A toy robot's face is lit by twelve small LEDs behind a mask with openings for eyes, brows and mouth. Seen directly, the LEDs are bright dots. We need a layer that makes each opening glow evenly and be visible from the side.

It lies between a tinted pane and the mask, in a gap of 0.3 mm. Its seat runs 1 mm outside the window's opening. One half of that opening, in x and z from the middle, is (9, 16), (16, 13.4), (29, 13.6), (29.3, 9.3), (33, 7), (33, -5), (29, -8.6), (27.5, -16), (21, -18.4), (12.5, -18.4), (11, -16.8); the other half mirrors it. 50,000 a year.

With only 0.3 mm between pane and mask, a moulded plate is out of the question, so the layer is a film. Opal PET, 0.25 mm thick, scatters the light and lies flat, with 0.05 mm left over.

It sits directly in front of the mask. There each patch of light keeps the shape of its opening, and the film itself becomes the glowing surface that is seen from the side.

The outline follows the window, 0.8 mm outside it. That hides the edge behind the frame and leaves 0.2 mm all round in the seat, enough to drop in by hand. The shape is the same on both sides of the middle, so it fits with either face forward, and opal film scatters alike both ways.

It is cut from sheet with a steel-rule die. It has no holes or tabs, because pane and mask trap it.

CAD program (FreeCAD, mm):

```python
"""Diffuser. An opal film behind the window. Eyes, brows and mouth glow on it, and are seen from all sides.."""

import math
import FreeCAD as App
import Part
from FreeCAD import Vector

AHEAD = Vector(0, -1, 0)
WALL = 1.8
WINDOW = ((9, 16), (16, 13.4), (29, 13.6), (29.3, 9.3), (33, 7), (33, -5), (29, -8.6), (27.5, -16), (21, -18.4), (12.5, -18.4), (11, -16.8))
PANE_T, FILM_T = 1.2, 0.25
GLAZING = WALL + PANE_T + FILM_T  # the back of the diffuser


def both(points):
    """The points and their mirror images across the middle."""
    return (*points, *((-p[0], *p[1:]) for p in reversed(points)))


def shrunk(outline, by):
    """The outline with every side moved in."""
    points = [Vector(x, y, 0) for x, y in outline]
    sides = list(zip(points, points[1:] + points[:1]))
    turn = App.Rotation(Vector(0, 0, 1), math.copysign(90, sum(a.cross(b).z for a, b in sides)))
    inward = [turn.multVec((b - a).normalize()) for a, b in sides]
    moved = [p + (m + n) * (by / (1 + m.dot(n))) for p, m, n in zip(points, inward[-1:] + inward, inward)]
    return [(p.x, p.y) for p in moved]


FILM_OUTLINE = shrunk(both(WINDOW), -0.8)

corners = [Vector(x, GLAZING, z) for x, z in FILM_OUTLINE]
film = Part.Face(Part.makePolygon(corners + corners[:1])).extrude(AHEAD * FILM_T)

result = film
Part.show(result)
```
